Wires pass through the middle of a robot joint whose rotor spins round them at 3,000 rpm, while the joint's output turns at 30. Something must turn with the output, keep the wires off the rotor, and carry the output's encoder ring at the far end. Measured from the floor of its socket in the output flange: the socket is 18 mm across and 6.5 mm deep, with a 14 mm opening in its floor that the wires' plugs just pass; a ball bearing of 17 mm bore, held in the rotor, sits at 61 to 66 mm; the rotor's own bore is 19 mm from there to 113 mm; the encoder ring, 16 mm bore, belongs at 117.5 to 120 mm. The rotor's heat mustn't load the bearing endways. 4,500 a year.

Only 2.5 mm of radius lies between the plugs' 14 mm and the rotor's 19 mm. I keep the bore at 14 mm, flush with the opening, so no plug catches. Along the rotor the outside is 16.68 mm. That gives a wall of 1.34 mm and 1.16 mm of air.

The part is turned from drawn 6061 tube, 120 mm long. Its foot is 17.96 mm across and is bonded into the socket. The bearing's seat is 16.98 mm, so the inner ring slides on by hand and floats. The thicker foot ends 1 mm short of the bearing, and when the parts warm and grow, nothing pushes on it. Past the seat the tube is thinner, so the bearing slides over it freely.

At the end a 15.94 mm seat takes the encoder ring with glue. Its shoulder sets the ring's height.

CAD program (CadQuery, mm):

```python
"""Large cable tube. Turns with the output: it shields the wires from the rotor and carries the output's encoder ring. It slides into its bearing by hand and floats
there; only the outer ring, which spins, is pressed. The floor of the tube's socket is at z = -76.5, and the encoder ring's end points to +z."""

import cadquery as cq

front, rim = 75, 7
depth, out_z = 27.5, 21
cup_floor = 3
stack, winding = 18, 5.5
steady, tube_bore = (17, 26, 5), 14
spring_height, carrier = 2, 11
star, washer, bush_relief, hub_flange = 2, 0.5, 0.2, 1.3
LEAD_IN = 0.5
PLAY = 0.04  # of a pilot, on its diameter
FLOAT = 0.02
BOND = 0.06  # of a bonded seat, on its diameter
PILOT = 3  # length of each pilot
RECESS = 2  # the reducer's output sits this deep in its flange
INPUT_END = 6
WEB = 1.5  # a thin flange or shoulder, and the groove of a grommet
BUSH = 0.8  # the wall of the star's bush
BOARD = 1.6
POST = 6
MAGNET, MAGNET_GAP = 2.5, 1.4

# heights along the joint's axis: 0 at the branch, + toward the cap
face = rim - RECESS - front
seat_z = face + out_z
back = seat_z + depth
input_z = back + INPUT_END
iron = back + cup_floor + 2 + winding
star_z = iron + stack + winding + 1
bush_length = star + bush_relief + BUSH
spring_z = star_z + bush_length + washer
carrier_z = spring_z + spring_height + hub_flange + 0.7
deck = carrier_z + carrier
encoder_z = deck + POST
output_ring_z = encoder_z + BOARD + MAGNET_GAP
output_ring_bore, tube_d = steady[0] - 1, steady[0] + 1
web_z = WEB - PILOT - front

bore, root, seat, ring = tube_bore / 2, (tube_d - PLAY) / 2, (steady[0] - FLOAT) / 2, (output_ring_bore - BOND) / 2
past, end = input_z + steady[2] + 1, output_ring_z + MAGNET
edge = 0.3

tube = (
    cq.Workplane("XZ")
    .polyline([
        (bore, web_z + edge), (bore + edge, web_z),
        (root - LEAD_IN, web_z), (root, web_z + LEAD_IN),
        (root, input_z - 1), (seat, input_z - 1),
        (seat, past), (seat - 0.15, past + 1),
        (seat - 0.15, output_ring_z), (ring, output_ring_z),
        (ring, end - edge), (ring - edge, end),
        (bore + edge, end), (bore, end - edge),
    ])
    .close()
    .revolve(360, (0, 0, 0), (0, 1, 0))
)

result = tube
```
